- Carries the main spring of a surge arrester over a thin burst foil, which must feel no load.
- Datum: the steel floor under it, and the axis.
- Foil: 80 across, soldered on the floor over a 70 mm hole.
- Floor: three M5 weld studs, 12 long, 120° apart on radius 48.5. Each has a weld collar 6.5 across and 1 high.
- Spring: 52 outside, 41 inside. A flat copper eye, 56 across with a 40 mm hole, lies beneath it with its underside at 21. The spring must stay centred.
- Force up to 890 N; current 10 kA for 0.2 s.
- Fault gas comes down round the spring and needs at least 2,000 mm² into the hole.
- Bore round it: 114. Yearly need: 2,000.

Gas must pass where force comes down, so the part is a stool: a hub and three legs, each 20 wide. From the hub's edge to the hole's edge the slant is about 20 mm. Round a mean circumference of 195 less the legs, that leaves some 2,700 mm².

The legs come down steeply, and their feet lie flat only from radius 43, which clears the foil by nearly 3 mm. Holes of 7 pass the studs' weld collars, so the feet sit flat on the floor.

A nose pressed up in the middle, about 37 across at its foot, centres the copper eye, but not the spring: with sides that slope at 45°, on top of the eye, which is 0.8 thick, it is only 35 across in a bore of 41, and the spring can sit 3 mm off centre. So the hub is flat and carries a steel disc 39 across and 8 high, its top edge bevelled by 2, welded on before plating. The weld goes in from below, through a 12 mm hole in the middle of the hub: the eye has only 0.5 mm round the disc, and would ride on a bead there. The disc passes the eye and leaves the spring 1 mm.

At 890 N each leg takes 300 N over a 20 mm lever. Shared between hub and clamped foot, that bends 3 mm steel to about 100 MPa. DC01 draws well: a laser-cut star is pressed once, then trimmed and pierced so the holes land true. The disc is welded on in a jig that centres it, and the whole is plated.

The model, in build123d:

```python
"""Spring support."""

from build123d import *

FOOT_ANGLES = (-90, 150, 30)
BORE_R = 57
SUPPORT_R, SUPPORT_RIM_R, SUPPORT_SEAT_R, SUPPORT_H, SUPPORT_T = 55, 38.5, 29.5, 18, 3
LEG_W, LEG_HOLE, HUB_R, HUB_HOLE = 20, 7, 27, 12
SPIGOT_D, SPIGOT_H, SPIGOT_LEAD = 39, 8, 2  # disc that centres the eye and the spring
POST_X = 48.5


def support_underside(reach):
    """From the feet to the axis: a cone up to the flat hub, the spring's seat."""
    with BuildLine() as line:
        FilletPolyline((reach, 0), (SUPPORT_RIM_R, 0), (SUPPORT_SEAT_R, SUPPORT_H), (0, SUPPORT_H), radius=[7, 5])
    return line.wire()


def support_plan(reach, margin=0):
    """A hub and three legs; the gas passes between the legs."""
    with BuildSketch() as plan:
        Circle(HUB_R + margin)
        with PolarLocations(0, len(FOOT_ANGLES)):
            Rectangle(2 * reach, LEG_W + 2 * margin, align=(Align.MIN, Align.CENTER))
        Circle(reach, mode=Mode.INTERSECT)
    return plan.sketch


wall = Face(support_underside(BORE_R).offset_2d(SUPPORT_T, side=Side.RIGHT))
with BuildPart() as support:
    with BuildSketch(Plane.XZ):
        add(wall)
    revolve(axis=Axis.Z)
    extrude(support_plan(SUPPORT_R), amount=2 * SUPPORT_H, both=True, mode=Mode.INTERSECT)
    with PolarLocations(POST_X, len(FOOT_ANGLES)):
        Hole(LEG_HOLE / 2)
    Hole(HUB_HOLE / 2)  # the disc is welded on through it, from below; the weld metal is left out
    with Locations((0, 0, SUPPORT_H + SUPPORT_T)):
        Cylinder(SPIGOT_D / 2, SPIGOT_H, align=(Align.CENTER, Align.CENTER, Align.MIN))
    chamfer(support.edges().sort_by(Axis.Z)[-1], SPIGOT_LEAD)

result = support.part
```
